A small fan's rotor, about 40 g, turns on one bearing at about 900 rpm, quietly and for years without service. Heights are from the bearing's lower face, in mm.

- Shaft: hardened steel, Ø2.985, with a groove Ø2.2 from 1.4 below the bearing's lower face to 0.6 above it. Play 0.01 to 0.06.
- Housing: a plastic tube, Ø7.00 up to 5.8, then widening to Ø7.2 at its mouth, 9.6 up.
- A loose washer, 0.2 thick, lies under the bearing.
- An oil-catching ring must still fit in the mouth above it and needs at least 1.5 of height.
- Thrust is taken elsewhere.
- Room temperature, any attitude; 100,000 a year.

The duty is light. The shaft's groove takes 0.6 mm of an 8 mm sleeve, so the weight gives 0.4 N/(3 × 7.4 mm) = 0.018 MPa at a sliding speed of 0.14 m/s, far below what porous bronze carries. A sintered bronze sleeve filled with oil therefore does the job and runs more quietly than balls.

Its bore is 3.00 mm, which leaves 0.015 mm of play. At 8 mm long it supports the shaft well, over the 7.4 mm above the groove, and leaves 1.6 mm for the ring. The outside is 7.03 mm, a light press of 0.03 mm in the straight part of the tube. Plastic moulding scatters more than that, so the tube's bore must be tuned; the ring above also shuts the sleeve in.

Both ends have a 0.2 mm chamfer that finishes in a flat 0.15 mm wide, so the pressing punch needs no knife edge. The wall of 2 mm fills evenly with powder.

The part in CadQuery (millimetres):

```python
"""Bearing."""

import cadquery as cq

TUBE_BORE = 7
BEARING_L = 8
BEARING_BORE = 3
BEARING_CHAMFER = 0.2
BEARING_LAND = 0.15
PRESS = 0.03

r, c = (TUBE_BORE + PRESS) / 2, BEARING_CHAMFER
end = [(BEARING_BORE / 2, 0), (r - BEARING_LAND - c, 0), (r - BEARING_LAND, c), (r, c)]

result = (
    cq.Workplane("XZ")
    .polyline(end + [(x, BEARING_L - z) for x, z in end[::-1]])
    .close()
    .revolve(360, (0, 0, 0), (0, 1, 0))
)
```
